The fork of a robot's wrist swings ±125 degrees about a level axis (A5) and carries the last reducer (A6). Millimetres from the wrist centre:

- Right: A5 reducer, nose 160, flange 200 seated at 118; sixteen M8 and, straight ahead, a 6 dowel on a 180 circle. Peak 3,000 N m enters here.
- Left: bearing and seal, both 80 × 100 × 10, from 96 inward to 76.
- Left, from 100 to 116: a gear of 144 over its teeth on A5 and one of 64 centred 100 ahead, in oil under a cover.
- A bearing cartridge of 46, with a 54 collar, on that second centre, from 96 to 36 left.
- Ahead: A6 reducer on a face at 148; spigot 110 × 16, flange 176, twelve M8 and, to the right, a 6 dowel on a 158 circle.
- Between the cartridge's shaft and the A6 reducer: two miter gears, 43 over their teeth. From the second centre one lies 13 to 29 left, the other 13 to 29 ahead.
- Between: a fixed body of 64 radius, from 62 left to 60 right, with a neck behind it, 96 to 100 thick, that has flats 45 above and below its axis, from 72 to 146 behind.
- Two polyurethane buffers of 92 Shore A, 32 across and 17 high, must meet the neck at the ends of travel.
- To set the axis, a sprung gauge pin on the fixed body drops into a V notch in the right cheek's underside, 92 right, when A5 stands at 90 degrees.
- 1,500 yearly.

A fork with a gearcase in one cheek and a reducer's ring in the other is a casting. I use ductile iron, cast on its side with the cheeks in a core, then milled from four sides and drilled from two more, slanting in from behind, for the buffers' screws.

The right cheek is 44 mm thick and leaves a 20 mm ring round the reducer's 160 bore. All of A5's torque goes from this cheek to the nose. From 84 mm ahead, beyond the fixed body, the cheek therefore thickens inward, from 44 to 74 mm, as a heel, with a 10 mm cove where it starts.

The left cheek is 50 mm thick. Its outer 24 mm are a pocket that clears the large gear by 3 mm and the small one by 2; the floor behind it holds bearing and seal. A post between the cheeks carries the cartridge with 7 mm of wall, and stands 6 mm clear of the fixed body's round part. At 125 degrees it comes within 3 mm of the neck, and within 2 mm when a buffer touches. That is too little. Peak torque presses a buffer with 27 kN (3,000 N m at 110 mm). Two degrees on, squeezed by 3 mm, it bears less than half of that, and the post strikes the neck. The neck's flats must therefore begin 45 mm behind the wrist centre, not 72: the post then has 6 mm left when a buffer touches, and the nose's solid rim meets the neck before the post can.

The nose is round, 176 mm like the A6 flange. Its sloping back has a 9 mm deep seat for each buffer, so a blow can't shear it off its screw.

CAD program (FreeCAD, mm):

```python
"""Swivel frame. From the wrist centre X runs ahead, Y up and Z to the right, along A5."""

import FreeCAD as App
import Part
from FreeCAD import Vector
import math

X, Y, Z = Vector(1, 0, 0), Vector(0, 1, 0), Vector(0, 0, 1)
HERE, FLIP = App.Placement(), App.Placement(Vector(), App.Rotation(X, 180))


def Pos(x=0, y=0, z=0):
    return App.Placement(Vector(x, y, z), App.Rotation())


def turn(angle):
    return App.Placement(Vector(), App.Rotation(Z, angle))


def facing(origin, normal, x_dir=X):
    return App.Placement(Vector(*origin), App.Rotation(x_dir, normal.cross(x_dir), normal, "ZXY"))


def polar(radius, angle, x=0, y=0):
    return x + radius * math.cos(math.radians(angle)), y + radius * math.sin(math.radians(angle))


def circle_of(count, pitch_circle, first=0):
    return [polar(pitch_circle / 2, first + 360 * k / count) for k in range(count)]


def corners(x, y):
    return [(x, y), (-x, y), (-x, -y), (x, -y)]


PITCH = {5: 0.8, 6: 1, 8: 1.25}
DOWEL_SIZES = {"Small dowel": (6, 16)}  # ISO 2338
SLOT_PLAY, SLOT_ROOM = 0.02, 1
SNUG = 0.01
LEAD_IN = 0.8


class Reducer:
    def __init__(self, rear_d, rear, flange, nose_d):
        self.rear_d, self.rear, self.flange, self.nose_d = rear_d, rear, flange, nose_d


class Bolting:
    """A set of screws. Their heads bear on the plane `at`, and they pass `grip` of metal before their thread, which gets threadlocker."""

    def __init__(self, at, spots, size, length, grip):
        self.at, self.spots, self.size, self.length, self.grip = at, spots, size, length, grip

    def seen(self, frame):
        return Bolting(frame * self.at, self.spots, self.size, self.length, self.grip)

    def tapped(self):
        pitch = PITCH[self.size]
        return self.at * Pos(0, 0, -self.grip), self.spots, self.size, self.length - self.grip + 2 * pitch, pitch, False


class Dowel:
    """A dowel pin, half of it pressed in below the plane `at` and half of it standing in a slot of the piece above, which runs along the plane's x."""

    def __init__(self, piece, at):
        self.piece, self.at = piece, at

    def socket(self, frame=HERE):
        d, length = DOWEL_SIZES[self.piece]
        return frame * self.at * FLIP, d, length / 2 + 1


A5_GEAR = Reducer(200, 0, 14, 160)
A6_GEAR = Reducer(110, 16, 33, 140)
A5_FACE = 132
A6_FACE = 148
A5_SEAT = Pos(0, 0, A5_FACE) * FLIP
A6_SEAT = facing((A6_FACE, 0, 0), X, Y)
A5_CASE_SCREWS = Bolting(Pos(0, 0, -5) * FLIP, circle_of(16, 180, 11.25), 8, 35, 5 + A5_GEAR.flange)
A6_CASE_SCREWS = Bolting(Pos(0, 0, A6_GEAR.flange), circle_of(12, 158, 15), 8, 45, A6_GEAR.flange)
CASE_DOWELS = {axis: Dowel(piece, turn(angle) * Pos(math.hypot(*screws.spots[0]), 0) * face) for axis, piece, screws, angle, face in (
    ("A5", "Small dowel", A5_CASE_SCREWS, 0, Pos(0, 0, A5_GEAR.flange)), ("A6", "Small dowel", A6_CASE_SCREWS, 90, FLIP))}
A5_BUFFER = (32, 17)
A5_BUFFER_SUNK = 9
A5_BUFFER_SCREW = Bolting(Pos(0, 0, 4), [(0, 0)], 6, 12, 4)
CHEEK_INNER = 70
CHEEK_FLOOR = 96
CHEEK_FACE = 120
SIDE_WHEEL, SIDE_PINION = (2, 70), (2, 30)  # module, teeth
SIDE_SPAN = SIDE_WHEEL[0] * (SIDE_WHEEL[1] + SIDE_PINION[1]) / 2
RING_INNER, RING_OUTER = 74, A5_FACE - A5_GEAR.flange
RIGHT_CHEEK, LEFT_CHEEK, GEAR_POCKET = [(0, 0, 100), (102, 0, 42)], [(0, 0, 92), (SIDE_SPAN - 4, 0, 51)], [(0, 0, 75), (SIDE_SPAN, 0, 34)]
HEEL_FROM, HEEL_INNER, HEEL_COVE = 84, 44, 10
FORK_GAP = [(HEEL_FROM - HEEL_COVE - 100 + x, HEEL_COVE - RING_INNER + 20 + y, HEEL_COVE) for x, y in corners(100, 20)]  # x, and across to the left
SWIVEL_NOSE, SWIVEL_POST = [(0, 94), (36, 94), (88, 128), (88, A6_FACE), (0, A6_FACE)], 30
NOSE_SLOPE = math.degrees(math.atan2(SWIVEL_NOSE[2][1] - SWIVEL_NOSE[1][1], SWIVEL_NOSE[2][0] - SWIVEL_NOSE[1][0]))
A5_BUFFERS = [side * Pos(*SWIVEL_NOSE[1][::-1]) * turn(-NOSE_SLOPE) * facing((A5_BUFFER_SUNK, 22, 0), -X, Y) for side in (HERE, FLIP)]
SWIVEL_SEATS = {"A5": (Pos(0, 0, RING_OUTER), A5_GEAR.nose_d, RING_OUTER - RING_INNER + 10), "bearing": (Pos(0, 0, -CHEEK_FLOOR) * FLIP, 100 - SNUG, 20),
                "lip": (Pos(0, 0, 20 - CHEEK_FLOOR) * FLIP, 88, 7), "collar": (Pos(SIDE_SPAN, 0, -CHEEK_FLOOR) * FLIP, 55, 4),
                "sleeve": (Pos(SIDE_SPAN, 0, 4 - CHEEK_FLOOR) * FLIP, 46, 82), "A6": (A6_SEAT, A6_GEAR.rear_d, A6_GEAR.rear + 1),
                "miter": (A6_SEAT * Pos(0, 0, -A6_GEAR.rear - 1), 50, 22)}
SWIVEL_DRAINS = (Pos(0, 0, -CHEEK_INNER), [(0, -63), (0, 63)], 16, CHEEK_FLOOR - CHEEK_INNER, 1.5, True)
COVER_SCREWS = Bolting(Pos(0, 0, 6), [polar(84, a) for a in (70, 115, 158, 202, 245, 290)] + [polar(44, a, SIDE_SPAN - 2) for a in (-65, 65)], 5, 16, 6)
NOTCH_DEPTH = 3
NOTCH_LENGTH = 8
NOTCHES = {"A5": facing((0, -RIGHT_CHEEK[0][2], 92), -Y, Z)}  # x along the V


def rim(circles):
    """Tangent points of a line drawn anticlockwise round circles (x, y, r). Gives (in, middle, out) for each."""
    circles = [(Vector(x, y, 0), r) for x, y, r in circles]
    normals = []
    for (a, ra), (b, rb) in zip(circles, circles[1:] + circles[:1]):
        normals.append(math.atan2((b - a).y, (b - a).x) - math.acos((ra - rb) / (b - a).Length))
    points = []
    for (centre, r), before, after in zip(circles, normals[-1:] + normals, normals):
        sweep_angle = (after - before) % math.tau
        points.append([centre + Vector(math.cos(t), math.sin(t), 0) * r for t in (before, before + sweep_angle / 2, after)])
    return points


def outline(circles):
    """A face with straight sides and round corners."""
    points = rim(circles)
    edges = []
    for (a, middle, b), (following, _, _) in zip(points, points[1:] + points[:1]):
        edges += [Part.Arc(a, middle, b).toShape(), Part.makeLine(b, following)]
    return Part.Face(Part.Wire(edges))


def polygon(points):
    points = [Vector(*p) for p in points]
    return Part.Face(Part.makePolygon(points + points[:1]))


def prism(circles, z0, z1, at=HERE):
    solid = outline(circles).translated(Vector(0, 0, z0)).extrude(Vector(0, 0, z1 - z0))
    return solid.transformed(at.toMatrix())


def spin(profile, at=HERE):
    """Revolves a closed outline of (radius, z)."""
    solid = polygon([(r, 0, z) for r, z in profile]).revolve(Vector(), Z, 360)
    return solid.transformed(at.toMatrix())


def drill(*groups):
    """Plain and tapped holes. A blind thread ends in its core hole and the drill's point."""
    cutters = []
    for at, spots, d, depth, pitch, through in groups:
        r, core, deep = d / 2, (d - pitch) / 2, depth + 2 * pitch
        tip = [(0, -depth)] if through else [(core, -depth), (core, -deep), (0, -deep - core * math.tan(math.radians(20)))]
        cutters += [spin([(0, 0), (r, 0), (r, -depth), *tip], at * Pos(x, y)) for x, y in spots]
    return cutters


def bore(*seats):
    """Seats for spigots and bearings, each with its lead-in."""
    cutters = []
    for at, d, depth in seats:
        r = d / 2
        cutters.append(spin([(0, 0), (r + LEAD_IN, 0), (r, -LEAD_IN), (r, -depth), (0, -depth)], at))
    return cutters


def slot_outline(d):
    return [(way * SLOT_ROOM, 0, (d + SLOT_PLAY) / 2) for way in (-1, 1)]


def dowel_slots(*slots):
    return [prism(slot_outline(d), -depth, 0, at) for at, d, depth in slots]


def vee_notch(at):
    """A 90 degree V along the frame's x, which ends in the cutter's cones."""
    half, deep = NOTCH_LENGTH / 2, NOTCH_DEPTH
    vee = polygon([(-half, -deep, 0), (-half, 0, -deep), (-half, deep, 0)]).extrude(Vector(NOTCH_LENGTH, 0, 0))
    cutters = [vee.transformed(at.toMatrix())]
    for end in (at * Pos(-half, 0), at * Pos(half, 0) * turn(180)):
        cone = polygon([(0, 0, 0), (0, 0, -deep), (0, deep, 0)]).revolve(Vector(), Z, 180)
        cutters.append(cone.transformed(end.toMatrix()))
    return cutters


UPRIGHT, AHEAD = facing((0, 0, 0), Y), facing((0, 0, 0), X, Z)
COVER_ON_SWIVEL = FLIP * Pos(0, 0, CHEEK_FACE)


def round_inside(cheek, *levels):
    edges = [e for e in cheek.Edges if any(abs(e.CenterOfMass.z - z) < 0.1 for z in levels)]
    return cheek.makeFillet(8, edges)


def swivel_skin():
    right = prism(RIGHT_CHEEK, HEEL_INNER, RING_OUTER).cut(prism(FORK_GAP, -110, 110, UPRIGHT))
    right = round_inside(right, RING_INNER, HEEL_INNER)
    left = round_inside(prism(LEFT_CHEEK, -CHEEK_FACE, -CHEEK_INNER), -CHEEK_INNER)
    nose = spin(SWIVEL_NOSE, AHEAD)
    post = prism([(SIDE_SPAN, 0, SWIVEL_POST), (SIDE_SPAN + 20, -16, 12), (SIDE_SPAN + 20, 16, 12)], -CHEEK_INNER - 12, RING_INNER + 12)
    skin = right.fuse([left, nose, post]).removeSplitter()
    r = A5_BUFFER[0] / 2 + 2
    return skin.cut([Part.makeCone(r, r + 1, A5_BUFFER_SUNK + 2).transformed(at.toMatrix()) for at in A5_BUFFERS])


frame = swivel_skin()
frame = frame.cut(prism(GEAR_POCKET, -CHEEK_FACE, -CHEEK_FLOOR))
frame = frame.cut(bore(*SWIVEL_SEATS.values()))
frame = frame.cut(drill(A5_CASE_SCREWS.seen(A5_SEAT).tapped(), A6_CASE_SCREWS.seen(A6_SEAT).tapped(), COVER_SCREWS.seen(COVER_ON_SWIVEL).tapped(), SWIVEL_DRAINS,
                        *[A5_BUFFER_SCREW.seen(at).tapped() for at in A5_BUFFERS]))
frame = frame.cut(dowel_slots(CASE_DOWELS["A5"].socket(A5_SEAT), CASE_DOWELS["A6"].socket(A6_SEAT)))
frame = frame.cut(vee_notch(NOTCHES["A5"]))

result = frame.removeSplitter()
Part.show(result)
```
